- Needed: 800 a year, for the floor rollers under a pallet stacker's load.
- Datum: the middle of the roller, along its axis.
- The roller is 70 wide and turns on two 6204 bearings (20 × 47 × 14), whose outer faces are flush with its ends, at ±35.
- A rocker plate 8 thick stands on each side, its inner face at ±36. Each has a 14 mm reamed hole, countersunk outside for an M8 screw.
- The axle doesn't turn. It must also hold the two plates at their distance.
- Load: 3.9 kN across the axle, shared by both bearings.
- A dealer must be able to change a worn roller with hand tools. Nothing may stand out beyond the plates: the leg's cheeks stand 1 mm outside them and cover the axle's screws. Those are set with medium threadlocker.

Fixed axle, turning roller: the inner rings can be pressed on and the ends simply clamped. I turn it from C45 in one piece, 81 long.

The middle is 25 in diameter and 42 long, so its shoulders at ±21 locate both bearings. The seats are 20.012, a light press. At ±36 each seat steps down to a 13.96 spigot that enters the plate by 4.5. The step is the face that the plate is clamped against, and it sets the 72 mm between the plates.

An M8 thread, 19 deep, runs in from each end. The end is countersunk to 11.5, so the tip of the flush screw's head can sink into it while the head seats in the plate.

The weakest section is the spigot round its thread: 1.95 kN over 103 mm² is 19 MPa in shear. To change a roller, the rocker's pivot pin and its two stop screws come out first, and plates and rollers leave the leg together. With the screws out, the plates pull off its ends and the roller comes away with its axle. The axle is round, so it can turn with its last screw in the threadlocker: once the first plate is off, jam an M8 screw with nut and washer against the free end, and hold the axle by that.

The part in FreeCAD (millimetres):

```python
"""Roller axle."""

import FreeCAD as App
import Part
from FreeCAD import Vector

SIDES = (-1, 1)
PITCH = {3: 0.5, 4: 0.7, 5: 0.8, 6: 1, 8: 1.25, 10: 1.5, 12: 1.75, 16: 2}
ROLLER_W = 70
ROCKER_IN = 36
AXLE_END_D, AXLE_END, AXLE_THREAD, AXLE_SINK = 14, 4.5, 19, 11.5
BEARING = (20, 47, 14)  # 6204
BALL_PRESS = 0.012


def half_section(corners):
    """The section (diameter, z) of a turned piece."""
    points = [Vector(d / 2, 0, z) for d, z in corners]
    return Part.Face(Part.makePolygon(points + points[:1]))


def holes(shape, points, way, d, depth):
    """Holes drilled from the points along way."""
    return shape.cut([Part.makeCylinder(d / 2, depth, p, way) for p in points])


def tapped(shape, points, way, d, depth):
    """Blind threads, with the tap drill three pitches deeper."""
    shape = holes(shape, points, way, d, depth)
    return holes(shape, points, way, round(d - PITCH[d] + 0.001, 1), depth + 3 * PITCH[d])


end, shoulder, spigot = ROCKER_IN + AXLE_END, ROLLER_W / 2 - BEARING[2], AXLE_END_D - 0.04
seat = BEARING[0] + BALL_PRESS
half = [
    (25, shoulder),
    (seat, shoulder),
    (seat, ROCKER_IN - 0.5),
    (seat - 1, ROCKER_IN),
    (spigot, ROCKER_IN),
    (spigot, end - 0.4),
    (spigot - 0.8, end),
    (AXLE_SINK, end),
    (0, end - AXLE_SINK / 2),
]
section = half_section([*[(d, -z) for d, z in reversed(half)], *half])
axle = Part.makeSolid(section.revolve(Vector(0, 0, 0), Vector(0, 0, 1), 360))
for s in SIDES:
    axle = tapped(axle, [Vector(0, 0, s * end)], Vector(0, 0, -s), 8, AXLE_THREAD)

result = axle
Part.show(result)
```
